- Holds a condenser lens on the optical axis and carries a lamp or a detector above it, with no light leak.
- Datum: optical axis; z = 0 is the top of the mounting plate; mm.
- Plate: a 16 light port on the axis and M3 threads 20.5 to each side of it, 6 deep.
- Lens: 20 diameter, 6.34 thick, plano-convex. Its flat side faces up.
- Lamp or detector: flange 48 across and 3 thick, with 3.4 holes 20.5 to each side. Its flange must sit 15 above the lens's flat face. It weighs up to 0.17 kg.
- The flat side of a motor stands 24.8 from the axis.
- Indoors, 15 to 35 °C.
- Two per instrument, 400 a year.

Everything here is round about one axis, so the cell is turned from 6061 bar and anodised black against reflections.

The lens sits in a recess from below, 20.1 mm across and 7 mm deep, which takes its 6.34 mm and keeps it off the plate. Above it the bore narrows to 18 mm, and the flat face is cemented against that ledge, about 1 mm wide. Adding the 15 mm asked for gives a height of 22 mm.

The outside is 48 mm, like the flange. It leaves 0.8 mm to the motor and gives broad flat faces above and below that shut out light. Two 3.4 mm holes let one pair of M3 x 30 screws clamp flange, cell and plate together: 3 + 22 mm leaves 5 mm in the thread. The outer edges have 0.5 mm chamfers.

The model, in build123d:

```python
"""Lens cell."""

from build123d import *

UP = (0, 0, 1)
RIGHT = (1, 0, 0)
BACK = (0, 1, 0)
SIDES, CUT = (-1, 1), Mode.SUBTRACT
CLEAR = {3: 3.4, 4: 4.5, 5: 5.5}


def grid(x, y, dx, dy):
    """The points dx and dy to each side of (x, y)."""
    return sorted({(x + i * dx, y + j * dy) for i in SIDES for j in SIDES})


PLATE = 8
CELL_H = 22
CELL_HOLES = 20.5


def spots(points, level, way=UP):
    """Places on a face that looks along way, from their two other coordinates."""
    k = [abs(v) for v in way].index(1)
    return [Plane((*p[:k], level, *p[k:]), x_dir=BACK if k == 0 else RIGHT, z_dir=way).location for p in points]


def outline(points):
    """A face through corners (x, y) or (x, y, radius)."""
    with BuildSketch(mode=Mode.PRIVATE) as sketch:
        turn = sum(a[0] * b[1] - a[1] * b[0] for a, b in zip(points, points[1:] + points[:1]))
        Polygon(*[p[:2] for p in (points if turn > 0 else points[::-1])], align=None)
        for x, y, radius in (p for p in points if len(p) == 3):
            fillet(sketch.vertices().sort_by_distance((x, y, 0))[0], radius)
    return sketch.face()


def rounds(places, d, depth, mode=Mode.ADD):
    """Cylinders that reach from each place into its face."""
    with Locations(*places):
        Cylinder(d / 2, depth, align=(Align.CENTER, Align.CENTER, Align.MAX), mode=mode)


def holes(places, d, depth):
    rounds(places, d, depth, CUT)


def turned(points, mode=Mode.ADD):
    revolve(Plane.XZ * outline(points), Axis.Z, mode=mode)


def through(points, d, thickness=PLATE):
    holes(spots(points, thickness), d, thickness)


with BuildPart() as cell:
    turned([(10.05, 0), (23.5, 0), (24, 0.5), (24, CELL_H - 0.5), (23.5, CELL_H), (9, CELL_H), (9, 7), (10.05, 7)])
    through(grid(0, 0, CELL_HOLES, 0), CLEAR[3], CELL_H)

result = cell.part
```
